Guard for the outer side of a wheel module, where a chain and a gearbox run just behind. It comes off for service.

Datum: the module's middle, at the lower rail's top.
- The rail's top is at height 0; the underside of a battery box is at 256 mm.
- The deck tube ends 352 mm to each side; braces fall from there to the rail at 33°.
- The supports' outer faces lie in one plane, but the heads of their M6 rivet nuts stand 0.6 mm proud.
- Nuts at height 233 mm: middle and 305 mm each way. At 20 mm: 305 mm each way. At 14 mm: 704 mm each way.
- It meets branches, boots and mud, and one person must be able to lift it.
- 400 a year, with no forming tools.

The supports lie in one plane, so the guard can stay flat: 1.2 mm DC01 sheet, laser cut and painted, with no folds. It weighs 2.6 kg.

The outline follows the frame behind it. It is 704 mm wide along the top and 1,480 mm along the foot, with 33° slopes that run along the braces. The edges stop 0.5 mm short of the box and 1.5 mm short of the rail. At the foot 0.5 mm would be too little, as welding can easily bring the rail 1 mm nearer, and then the sheet would need filing. Each tip ends in a 2 mm upright edge instead of a knife point.

This outline leaves part of the chain open. At one end the chain runs over the wheel's sprocket 94 mm above the rail's top, where the sheet reaches up only 36 mm, and it passes below the rail as well. A hand or a boot could be drawn in there. So a bolt-on cover for that sprocket is asked of the wheel's designer, 310 mm across, closed on the outside and round the rim except where the chain passes. Its outer wall fits in the 20 mm between the sprocket's bolts and the rail. It comes in two halves, one put in from above and one from below, as the axle bars the way for a whole one. Below the rail it goes on along the chain, closed on the outside and underneath, until the chain is behind the rail; otherwise nearly 300 mm of chain would stay bare there and run into the cover's mouth. Above the rail it goes on too, closed on the outside and on top, until the chain is under the battery box; otherwise another 240 mm could be reached over the sheet's sloping edge. This guard alone does not make that end safe, so the machine must not run until the sprocket's cover is on.

A flat sheet this long would drum and gape if it were held only near the middle. Seven screws hold it: three along the deck tube, two on the posts and one in each tip, where a branch would otherwise get behind it. The middle hole at the top is 6.6 mm and sets the sheet's place. In the other six, 6.6 mm would give the M6 screws only 0.3 mm of play each way. Welding can easily shift nuts this far apart by 1 mm, and then some screws would not start. So those six are 8 mm, which gives 1 mm each way, with 18 mm washers under the screw heads. The washers are 1.6 mm thick, which still leaves M6 x 16 screws 5 mm of thread in the nuts.

The model below is the sheet alone; the washers and the sprocket's cover are pieces of their own.

CAD program (CadQuery, mm):

```python
"""Cover. y is the height above the ground, so the brief's datum, the rail's top, is at y = 315."""

import math
import cadquery as cq

FRONT = -1
REAR = 1
ENDS = (FRONT, REAR)
SKIN_T = 1.2
CLEAR = {3: 3.4, 4: 4.5, 6: 6.6, 8: 9, 10: 11, 12: 13.5}  # clearance holes
AXLE_Z = 285
RAIL_H = 60
RAIL_TOP = AXLE_Z + RAIL_H / 2
SLOPE = 33
DECK_X = 352
DECK_Z = 571
POST_X = 305
COVER_X, COVER_GAP = 740, 0.5
FOOT_GAP = 1.5  # welding can bring the rail 1 mm nearer
LOOSE_HOLE = 8  # for M6 screws whose nuts welding can shift by 1 mm; washers 18 go under the heads
SCREW_TOP_Z, SCREW_POST_Z, SCREW_TIP = 548, 335, (704, 329)
COVER_SCREWS = [(x, SCREW_TOP_Z) for x in (-POST_X, 0, POST_X)] + [(e * POST_X, SCREW_POST_Z) for e in ENDS] + [(e * SCREW_TIP[0], SCREW_TIP[1]) for e in ENDS]

foot, top = RAIL_TOP + FOOT_GAP, DECK_Z - COVER_GAP
tip = top - (COVER_X - DECK_X) * math.tan(math.radians(SLOPE))
result = (
    cq.Workplane("XY")
    .polyline([(-COVER_X, foot), (COVER_X, foot), (COVER_X, tip), (DECK_X, top), (-DECK_X, top), (-COVER_X, tip)])
    .close()
    .pushPoints([(x, z) for x, z in COVER_SCREWS if x != 0])
    .circle(LOOSE_HOLE / 2)
    .pushPoints([(x, z) for x, z in COVER_SCREWS if x == 0])
    .circle(CLEAR[6] / 2)  # the middle one sets the sheet's place
    .extrude(SKIN_T)
)
```
